Spare stylus modules hang in a bar above a measuring table. This part raises the bar from the post below it.

Interfaces, measured from the post's top face:
- The post ends in a flat 16 mm across, with an M8 thread 14 mm deep.
- The bar is aluminium, 280 mm long and 26 mm wide. Its underside should lie 75 to 90 mm up.
- A reference sphere holds the bar down by its M6 stem, which passes the bar and reaches 8 mm below the bar's underside.

It carries well under 1 kg, and light touches from the probe. One goes with each machine, 120 a year, in a room with coolant mist.

With so little load, the joints settle this part. Below, an M8 stud 12 mm long screws into the post and stops short of the bottom of its 14 mm thread. Its first 3 mm are relieved, so the shoulder closes on the post's face. Above, an M6 thread 10 mm deep takes the 8 mm of the sphere's stem with room to spare, so that stem clamps the bar before it can bottom.

The body is a cylinder, 14 mm across and 80 mm long. That stays inside the post's 16 mm flat, and gives the bar a seat of 13 mm inside the chamfer. A 6 mm cross hole, 40 mm up, takes a 5 mm tightening bar: 50 N at 100 mm sets the M8 with 5 N m. A plain round would leave a tool nothing to hold: fingers alone give it about 1 N m, and unscrewing the sphere could loosen the stem in the post. The bar holds the stem still for that too.

I turn it from stainless steel 303 bar, the tapped end first and then the stud, drill and deburr the cross hole, and leave it bare. Blackened C45 wouldn't keep rust off in the mist: the black layer protects only while it is oiled, and handling wipes the oil away. The stainless threads get a little grease at fitting, against seizing.

The part in build123d (millimetres):

```python
"""Rack stem, of stainless steel 303, left bare."""

from build123d import *

STEM_D = 14
STEM_H = 80
STEM_STUD = 12
TOMMY_D, TOMMY_Z = 6, 40  # cross hole for a tightening bar
PITCH = {3: 0.5, 4: 0.7, 5: 0.8, 6: 1, 8: 1.25, 10: 1.5, 16: 2, 20: 2.5}
STANDING = (Align.CENTER, Align.CENTER, Align.MIN)
CUT = Mode.SUBTRACT


def rod(d, z0, z1, places=(Pos(),), mode=Mode.ADD):
    """Cylinders from z0 to z1 along the axes of places."""
    with Locations(*[p * Pos(0, 0, z0) for p in places]):
        Cylinder(d / 2, z1 - z0, align=STANDING, mode=mode)


def sink(places, d, start, end):
    """Holes from start to end below each place."""
    rod(d, -end, -start, places, CUT)


def tap(places, d, start, end, pitch=None):
    """Threads to that depth, with the tapping drill three pitches deeper."""
    pitch = pitch or PITCH[d]
    sink(places, d, start, end)
    sink(places, d - pitch, end, end + 3 * pitch)


def sketch(plane, *corners, radius=0, grow=0):
    """A polygon, moved outward by grow and then rounded."""
    with BuildSketch(plane) as s:
        Polygon(*corners, align=None)
        if grow:
            offset(amount=grow, kind=Kind.INTERSECTION)
        if radius:
            fillet(s.vertices(), radius)
    return s.sketch


def turn(*corners, mode=Mode.ADD):
    """Revolves a profile of (radius, z) about z."""
    revolve(sketch(Plane.XZ, *corners), Axis.Z, mode=mode)


def on_stud(length):
    """Corners (radius, z) of an M8 stud under z = 0, with its run-out."""
    return (0, -length), (3, -length), (4, 1 - length), (4, -3), (3, -3), (3, 0)


r = STEM_D / 2
with BuildPart() as p:
    turn(*on_stud(STEM_STUD), (r - 0.5, 0), (r, 0.5), (r, STEM_H - 0.5), (r - 0.5, STEM_H), (0, STEM_H))
    tap([Pos(0, 0, STEM_H)], 6, 0, 10)
    rod(TOMMY_D, -STEM_D, STEM_D, [Pos(0, 0, TOMMY_Z) * Rot(0, 90, 0)], CUT)

result = p.part
```
